- A round lamp sits in the port shoulder of a small plastic craft, just where the deck laps over the hull. Its hole cuts through both shells. This part backs that hole from inside and holds the lamp.
- Datum: the lamp's axis passes through x = 199 (to port), y = 135 (aft), z = 153 (up), and points outward along (0.63, −0.76, 0.16). Depths run inward from that point.
- Lamp: 53.6 mm across down to 14 mm, then a cone to 42 mm across at 22 mm. A cable gland follows behind it.
- Shells: curved, 3.5 mm each, supplied as surfaces. Above z = 145 the inside is the deck's; below it is the hull's, which lies further in by its wall and a gap. The gap is 0.8 mm at z = 145 and widens downward, to about 5 mm at z = 120, because the deck flares out and the hull stands nearly upright.
- Pushes on the lamp must go into the shells.
- Salt water outside, dry inside.
- 100 a year.

Its outer face has to fit two curved shells with a step between them, at a skew angle. That shape suits powder printing: PA12 follows both surfaces, less a bond line, and 100 a year need no tool.

The part is a cup 68 mm across with a 54 mm bore. The 7 mm wall gives a broad ring to bond behind the hole, and closes the cut edges of the lap against water. The bore leaves 0.2 mm round the lamp for adhesive.

At 14 mm depth the bore turns into a cone like the lamp's own, and narrows to 46.8 mm at 18.8 mm. The lamp finds its depth on that cone by itself while the adhesive sets, and a push from outside bears on nylon. But the collar lies behind the shells, so the push then pulls on the bond between them, which alone passes it on: about 0.1 N/mm² for each 100 N. Both faces must be abraded and cleaned before they are bonded. The cone stops short of the lamp's rear face, so the gland and its cable stay free. The outer rear edge is cut back at a slant, since nothing bears there. At the very bottom, where the hull lies deepest, the slant runs into the bonded face and leaves about 4.5 mm of the ring's 7 mm.

The model, in build123d:

```python
"""Port lamp collar."""

import math
from bisect import bisect_left
from functools import cache
from itertools import accumulate
from build123d import *

WALL = 3.5
SHEER = 120  # height of the lower edge of deck and shroud
LAP, LAP_GAP, HULL_DRAFT = 25, 0.8, 1 / 40  # both lap over the hull like a box's lid, on a bed of adhesive
RIM = SHEER + LAP
KEEL = 8  # height of the flat bottom
TRANSOM_Y = 970  # aft end of the deck
STERN_Y = 1240
SIDE_X = 239
BOND = 0.1  # bond line of the structural adhesive
DECK_LINES = [
    [(0, 18, 90), (25, 18, 90), (48, 18, 90), (66, 18, 90), (78, 19, 90), (88, 20, 90), (110, 23, 90), (124, 32, 88), (127, 36, 87), (129, 38, 86), (131, 40, 84), (132, 42, 82), (133, 44, 80)],
    [(0, 20, 135), (25, 20, 135), (48, 20, 135), (66, 20, 135), (78, 21, 135), (88, 22, 135), (110, 25, 135), (125, 36, 120), (129, 41, 102), (131, 43, 96), (133, 45, 90), (134, 47, 85), (135, 49, 80)],
    [(0, 22, 172), (25, 22, 172), (48, 22, 172), (66, 22, 172), (78, 23, 171), (88, 24, 170), (108, 28, 168), (126, 41, 140), (133, 47, 102), (135, 49, 96), (137, 51, 90), (138, 53, 85), (139, 55, 80)],
    [(0, 39, 186), (25, 39, 186), (48, 39, 186), (66, 39, 186), (78, 39, 185), (88, 40, 184), (109, 43, 182), (132, 50, 148), (138, 55, 102), (140, 57, 96), (142, 59, 90), (143, 61, 85), (144, 63, 80)],
    [(0, 75, 201), (25, 75, 201), (48, 75, 201), (68, 75, 200), (86, 75, 199), (102, 75, 198), (126, 75, 196), (152, 72, 152), (157, 73, 102), (160, 76, 96), (163, 79, 90), (165, 81, 85), (167, 83, 80)],
    [(0, 115, 218), (25, 115, 218), (48, 115, 217), (70, 115, 216), (100, 113, 214), (126, 111, 212), (153, 107, 209), (169, 96, 152), (175, 99, 100), (193, 112, 92), (207, 124, 86), (211, 130, 83), (213, 136, 80)],
    [(0, 150, 231), (25, 150, 231), (48, 150, 230), (70, 148, 228), (108, 142, 224), (142, 136, 220), (172, 132, 215), (180, 117, 160), (208, 139, 94), (250, 159, 88), (318, 164, 84), (321, 180, 82), (322, 190, 80)],
    [(0, 172, 238), (25, 172, 238), (48, 172, 238), (68, 172, 237), (112, 163, 230), (152, 155, 225), (185, 149, 219), (190, 130, 184), (214, 148, 140), (252, 163, 134), (316, 166, 130), (319, 181, 122), (322, 196, 80)],
    [(0, 183, 240), (25, 183, 240), (48, 183, 240), (65, 183, 240), (106, 180, 234), (158, 172, 228), (195, 163, 222), (200, 152, 206), (216, 156, 190), (252, 168, 186), (314, 170, 184), (317, 185, 172), (321, 202, 80)],
    [(0, 186, 261), (25, 186, 261), (48, 186, 261), (63, 187, 260), (98, 194, 236), (164, 188, 229), (205, 179, 226), (211, 175, 215), (222, 174, 208), (255, 181, 205), (313, 186, 203), (316, 197, 189), (320, 210, 80)],
    [(0, 202, 266), (25, 202, 266), (48, 202, 266), (69, 203, 265), (103, 212, 232), (172, 208, 226), (216, 201, 231), (222, 199, 219), (232, 199, 212), (263, 207, 206), (313, 216, 202), (315, 219, 189), (319, 224, 80)],
    [(0, 244, 279), (24, 244, 279), (46, 244, 279), (84, 240, 277), (118, 244, 220), (184, 242, 214), (233, 238, 240), (238, 238, 224), (245, 238, 217), (272, 245, 208), (310, 255, 201), (312, 255, 188), (316, 255, 80)],
    [(0, 262, 285), (26, 265, 286), (50, 275, 289), (94, 272, 285), (130, 278, 216), (194, 277, 210), (243, 275, 251), (246, 275, 231), (252, 275, 223), (275, 285, 211), (306, 295, 201), (308, 295, 188), (312, 295, 80)],
    [(0, 274, 275), (52, 296, 275), (66, 306, 297), (103, 305, 291), (140, 312, 216), (200, 312, 213), (246, 310, 256), (249, 310, 235), (254, 312, 227), (274, 322, 213), (300, 338, 201), (302, 338, 188), (306, 338, 80)],
    [(0, 350, 275), (74, 352, 271), (84, 358, 306), (115, 360, 296), (154, 364, 224), (206, 364, 221), (246, 360, 260), (249, 362, 238), (254, 366, 228), (266, 376, 215), (284, 392, 201), (286, 392, 188), (290, 392, 80)],
    [(0, 425, 283), (76, 425, 281), (96, 428, 312), (136, 422, 298), (172, 426, 240), (211, 426, 236), (242, 425, 263), (245, 428, 242), (249, 432, 229), (255, 440, 216), (263, 455, 201), (265, 455, 188), (269, 455, 80)],
    [(0, 495, 296), (78, 495, 294), (106, 497, 313), (162, 480, 292), (190, 488, 258), (214, 490, 251), (237, 492, 265), (240, 494, 246), (242, 497, 232), (244, 502, 216), (245, 512, 200), (246, 512, 170), (249, 512, 80)],
    [(0, 560, 307), (78, 560, 304), (118, 560, 308), (192, 548, 281), (205, 552, 267), (216, 553, 262), (227, 555, 264), (231, 556, 247), (234, 558, 232), (236, 560, 216), (237, 564, 200), (238, 564, 170), (241, 564, 80)],
    [(0, 620, 315), (72, 620, 312), (128, 620, 304), (188, 612, 281), (201, 612, 273), (210, 612, 267), (217, 612, 261), (225, 614, 244), (230, 616, 229), (234, 618, 214), (237.5, 620, 185), (238.5, 620, 155), (241, 620, 80)],
    [(0, 690, 322), (68, 690, 319), (124, 690, 302), (168, 690, 278), (183, 690, 266), (195, 690, 254), (203, 690, 244), (212, 690, 230), (221, 690, 216), (229, 690, 201), (238, 690, 170), (238.5, 690, 155), (241, 690, 80)],
    [(0, 790, 329), (64, 790, 325), (120, 790, 304), (160, 790, 279), (177, 790, 264), (190, 790, 250), (201, 790, 237), (213, 790, 222), (224, 790, 207), (233, 790, 194), (238, 790, 170), (238.5, 790, 155), (241, 790, 80)],
    [(0, 890, 331), (62, 890, 326), (118, 890, 305), (157, 890, 280), (174, 890, 265), (189, 890, 250), (202, 890, 235), (214, 890, 219), (225, 890, 204), (233, 890, 191), (238, 890, 170), (238.5, 890, 155), (241, 890, 80)],
    [(0, 1010, 327), (62, 1010, 323), (118, 1010, 303), (157, 1010, 279), (174, 1010, 264), (189, 1010, 249), (202, 1010, 233), (214, 1010, 217), (225, 1010, 202), (233, 1010, 189), (238, 1010, 170), (238.5, 1010, 155), (241, 1010, 80)],
]
DISH_RIM, SPINE_EDGE, GUNWALE, SHOULDER_EDGE = 2, 3, 6, 10
CREASES = {DISH_RIM: (-9, 0), SPINE_EDGE: (-9, 0, 9), GUNWALE: (-18, 15), SHOULDER_EDGE: (-16, 0)}  # reach of each blend
WATERLINES = [(96, 0.115, 0.02), (85, 0.21, 0.03), (62, 0.42, 0.08), (35, 0.67, 0.23), (KEEL, 0.92, 0.63), (KEEL, 1, 1)]
BOTTOM_X, BOTTOM_Y, BOW_Y, SHELF_X, SHELF_BLEND = 152, 170, 20, 244, 15  # half width and start of the flat bottom; stem; root of the shoulders, and its blend
STERN_STATIONS = [(950, 0, 0), (985, 0, 0), (1008, 0, 0), (1075, 0.32, 0.3), (1145, 0.62, 0.68), (1205, 0.87, 1), (1235, 0.99, 1), (1265, 1.1, 1)]  # y, fall, tuck
SHROUD_FRONT = [(0, 327), (62, 323), (118, 303), (157, 279), (189, 249), (217, 214), (237, 186), (238.5, 155), (241, 80)]
SHROUD_END = [(0, 245), (60, 245), (115, 245), (150, 238), (173, 215), (192, 186), (205, 160), (207, 145), (209, 75)]
STERN_SEAM = 1
LAMP_AT = (199, 135, 153)
LAMP_AXIS = (0.63, -0.76, 0.16)
LAMP_D = 54
LAMP_DEPTH = 22
LAMP_FLOOR = 13
LAMP_TAPER, LAMP_COLLAR_D = 6, 68
X, Y, Z = Vector(1, 0, 0), Vector(0, 1, 0), Vector(0, 0, 1)
SIDES = (1, -1)  # port, starboard


def at(origin, axis, x=None):
    """The place of a piece whose z runs along axis."""
    return Plane(origin, x_dir=x, z_dir=axis).location


def flip(point, side):
    return Vector(side * Vector(point).X, Vector(point).Y, Vector(point).Z)


def fair(points, steps, slope=False):
    """Points along the cubic spline that a row of control points guides, or its slopes there."""
    beyond = lambda a, b: tuple(2 * p - q for p, q in zip(a, b))
    guides, out = [beyond(points[0], points[1]), *points, beyond(points[-1], points[-2])], []
    for k in range((len(points) - 1) * steps + 1):
        span = min(k // steps, len(points) - 2)
        t = k / steps - span
        if slope:
            weights = (-3 * (1 - t) ** 2, 9 * t * t - 12 * t, -9 * t * t + 6 * t + 3, 3 * t * t)
        else:
            weights = ((1 - t) ** 3, 3 * t**3 - 6 * t * t + 4, -3 * t**3 + 3 * t * t + 3 * t + 1, t**3)
        out.append(tuple(sum(w * c for w, c in zip(weights, axis)) / 6 for axis in zip(*guides[span : span + 4])))
    return out


def mirrored(half):
    """A row from starboard to port, from its port half."""
    return [(-x, *rest) for x, *rest in half[:0:-1]] + list(half)


def surface(net, steps_across, steps_along):
    """Rows of (point, normal) on the surface that a net of lines guides."""
    along = lambda rows, slope=False: zip(*(fair(line, steps_along, slope) for line in zip(*rows)))
    rows, slopes = [fair(row, steps_across) for row in net], [fair(row, steps_across, True) for row in net]
    return [[(Vector(p), Vector(u).cross(Vector(v)).normalized()) for p, u, v in zip(*row)] for row in zip(along(rows), along(slopes), along(rows, True))]


def batten(points):
    return Edge.make_spline(points, parameters=list(range(len(points))))


def under(skin, inset, low, high, inside):
    """The solid between two corners of a box that lies within a surface, inset from it."""
    near = [(i, j) for i, row in enumerate(skin) for j, (p, _) in enumerate(row) if low[0] - 12 < p.X < high[0] + 12 and low[1] - 12 < p.Y < high[1] + 12]
    rows, columns = (slice(max(min(marks) - 2, 0), max(marks) + 3) for marks in zip(*near))
    sheet = Shell.make_loft([Wire([batten([p - n * inset for p, n in row[columns]])]) for row in skin[rows]]).face()
    box = Solid.make_box(*(Vector(high) - Vector(low)), Plane(low))
    return next(part for part in box.split(sheet, Keep.ALL) if part.is_inside(inside))


def hit(body, origin, direction):
    """Where a line from origin first meets a body, and the normal there."""
    found = body.find_intersection_points(Axis(origin, direction))
    return min(found, key=lambda pair: (pair[0] - Vector(origin)).length)


@cache
def deck_skin():
    net = []
    for row in DECK_LINES:
        points = []
        for k, point in enumerate(map(Vector, row)):
            for reach in CREASES.get(k, (0,)):
                way = Vector(row[k + (1 if reach > 0 else -1)]) - point
                points.append(tuple(point + way * min(abs(reach) / way.length, 0.5 if k == GUNWALE else 0.4)))
        net.append(mirrored(points))
    return surface(net, 3, 3)


@cache
def deck_body(inset=0, low=SHEER, end=TRANSOM_Y):
    return under(deck_skin(), inset, (-400, 0, low), (400, end, 400), (0, 500, 200))


def rim_line(count=66):
    """The port half of the hull's rim, inside deck and shroud, as (point, outward normal), set closer in the bends."""
    deck, shroud = deck_body(WALL + LAP_GAP, RIM), shroud_body(WALL + LAP_GAP)
    edge = deck.faces().sort_by(Axis.Z)[0].edges().sort_by(SortBy.LENGTH)[-1]
    points = edge.positions([0.5 + math.copysign(k / 1200, (edge @ 1).X) for k in range(601)])
    ways = [(b - a).normalized() for a, b in zip(points, points[1:])]
    runs = list(accumulate(min(1 + 60 * (b - a).length, 3) for a, b in zip(ways[:1] + ways, ways)))
    side = [(points[k], ways[k].cross(Z)) for k in (bisect_left(runs, runs[-1] * k / count - 0.01) for k in range(1, count + 1))]
    stern = [hit(shroud, (400, y, RIM), -X) for y in range(TRANSOM_Y + 20, STERN_Y, 20)]
    stern = [(p, Vector(n.X, n.Y).normalized()) for p, n in stern]
    return [(Vector(0, points[0].Y, RIM), -Y), *side, *stern, *[(stern[-1][0] + Y * more, X) for more in (25, 60)]]


@cache
def hull_skin():
    """Waterlines from above the rim down to the flat bottom, each from stern to stern round the bow."""
    lines = []
    for p, out in rim_line():
        upright = [p + (out * HULL_DRAFT + Z) * (z - RIM) for z in (RIM + 26, RIM, SHEER, SHEER - 14)]
        overhang = max(p.X - SHELF_X, 0)
        shelf = overhang**2 / (overhang + SHELF_BLEND)
        side = Vector(upright[-1].X - 0.8 * shelf, upright[-1].Y + 0.35 * shelf)
        flat = Vector(BOTTOM_X * math.tanh(p.X / 130) / math.tanh(SIDE_X / 130), max(BOTTOM_Y + (p.Y - BOW_Y) * (TRANSOM_Y - BOTTOM_Y) / (TRANSOM_Y - BOW_Y), p.Y))
        aft = math.tanh(((p.Y - BOW_Y) / 230) ** 2)
        bilge = [side + (flat - side) * (bow + (middle - bow) * aft) + Z * z for z, bow, middle in WATERLINES]
        lines.append([tuple(point) for point in upright + bilge])
    return surface([mirrored(half)[::-1] for half in zip(*lines)], 1, 4)


@cache
def hull_body(inset=0, high=RIM, end=STERN_Y):
    rows = [[p - n * inset for p, n in row] for row in hull_skin()]
    for k, z in ((0, rows[0][0].Z), (-1, KEEL + inset)):
        rows[k] = [Vector(p.X, p.Y, z) for p in rows[k]]
    body = Solid.make_loft([Wire([batten(row), Edge.make_line(row[-1], row[0])]) for row in rows])
    return (body & Solid.make_box(800, end, high, Plane((-400, 0, 0)))).solid()


@cache
def shroud_skin():
    net = [mirrored([(a[0] + (b[0] - a[0]) * tuck, y, a[1] + (b[1] - a[1]) * fall) for a, b in zip(SHROUD_FRONT, SHROUD_END)]) for y, fall, tuck in STERN_STATIONS]
    return surface(net, 3, 3)


@cache
def shroud_body(inset=0, low=SHEER, start=TRANSOM_Y + STERN_SEAM, end=STERN_Y):
    return under(shroud_skin(), inset, (-300, start, low), (300, end, 400), (0, 1100, 200))


def slab(y0, y1, z0=0, z1=400):
    return Solid.make_box(900, y1 - y0, z1 - z0, Plane((-450, y0, z0)))


def spin(profile, round_corners=()):
    """Revolves a profile of (r, z) about z; round_corners are (r, z, radius)."""
    with BuildSketch(Plane.XZ, mode=Mode.PRIVATE) as section:
        Polygon(*profile, align=None)
        for r, z, radius in round_corners:
            fillet(section.vertices().sort_by_distance((r, z))[0], radius)
    return Solid.revolve(section.sketch.face(), 360, Axis.Z)


def lamp_places():
    return [at(flip(LAMP_AT, side), flip(LAMP_AXIS, side), flip(LAMP_AXIS, side).cross(Z).normalized()) for side in SIDES]


@cache
def make_port_lamp_collar():
    """A cup behind the deck, in which the lamp is bonded and seats on its cone."""
    bore, seat = LAMP_D / 2, -LAMP_FLOOR - 1
    lip = (bore - 0.6 * LAMP_TAPER, seat - 0.6 * (LAMP_DEPTH + seat))
    cup = lamp_places()[0] * spin([(bore, 3), (bore, seat), lip, (bore, lip[1]), (LAMP_COLLAR_D / 2, seat + 4), (LAMP_COLLAR_D / 2, 3)])
    with BuildPart() as collar:
        add(cup & slab(0, 300, RIM + 3 * BOND) & deck_body(WALL + BOND))
        add(cup & hull_body(WALL + 3 * BOND, RIM + 3 * BOND))
    return collar.part


result = make_port_lamp_collar()
```
